The body of a sand-filled 8.3 kV fuse has to insulate one end from the other, hold the sand, and stay stiff when the fuse is pulled about. It is bonded into two copper ferrules whose inner floors face each other 349.2 mm apart. Each has a 47.8 mm bore, a 3 mm corner radius at the floor and about 43 mm of straight wall. Their copper is 1.5 mm thick, and a screwed clamp squeezes each from outside. The fuse element inside reaches 37 mm across and heats the sand around it. A hookstick at one end can bend the body with 63 N·m where it leaves the other ferrule. Production is 600 a year, for dry indoor cubicles.

Glass tube or porcelain would insulate, but the body also has to take bending and knocks. Filament-wound glass-epoxy does both, and comes as stock to be sawn, faced and chamfered.

An outside diameter of 47.5 mm leaves 0.15 mm all round for epoxy in the ferrules. The 3 mm wall gives a 41.5 mm bore, clear of the element by over 2 mm each side. Its section modulus is about 4,390 mm³, so 63 N·m makes only 14 MPa. The length is 349.0 mm: the ends seat in the ferrules' corners, 0.1 mm short of each floor, and the tube backs the thin copper from inside. A 2 mm chamfer fits the corner radius. Between the bonded ends it is painted; the ends stay bare for the epoxy.

CAD program (OpenSCAD, mm):

```openscad
// Tube.

$fn = 96;

FUSE_L = 360.2;
FERRULE_T = 1.5;
TUBE_CHAMFER = 2;
CAP_T = 4;
TUBE_D = 47.5;
TUBE_WALL = 3;
FLOOR_Z = CAP_T + FERRULE_T;
BOND = 0.1;  // gap between the tube's end and each ferrule's floor
TUBE_L = FUSE_L - 2 * (FLOOR_Z + BOND);  // it seats in the corners of both ferrules, and backs them under the clamps

module tube() {
    r = TUBE_D / 2;
    bore_r = r - TUBE_WALL;
    h = TUBE_L / 2;

    rotate_extrude()
        polygon([
            [bore_r, -h],
            [r - TUBE_CHAMFER, -h],
            [r, -h + TUBE_CHAMFER],
            [r, h - TUBE_CHAMFER],
            [r - TUBE_CHAMFER, h],
            [bore_r, h]
        ]);
}

tube();
```
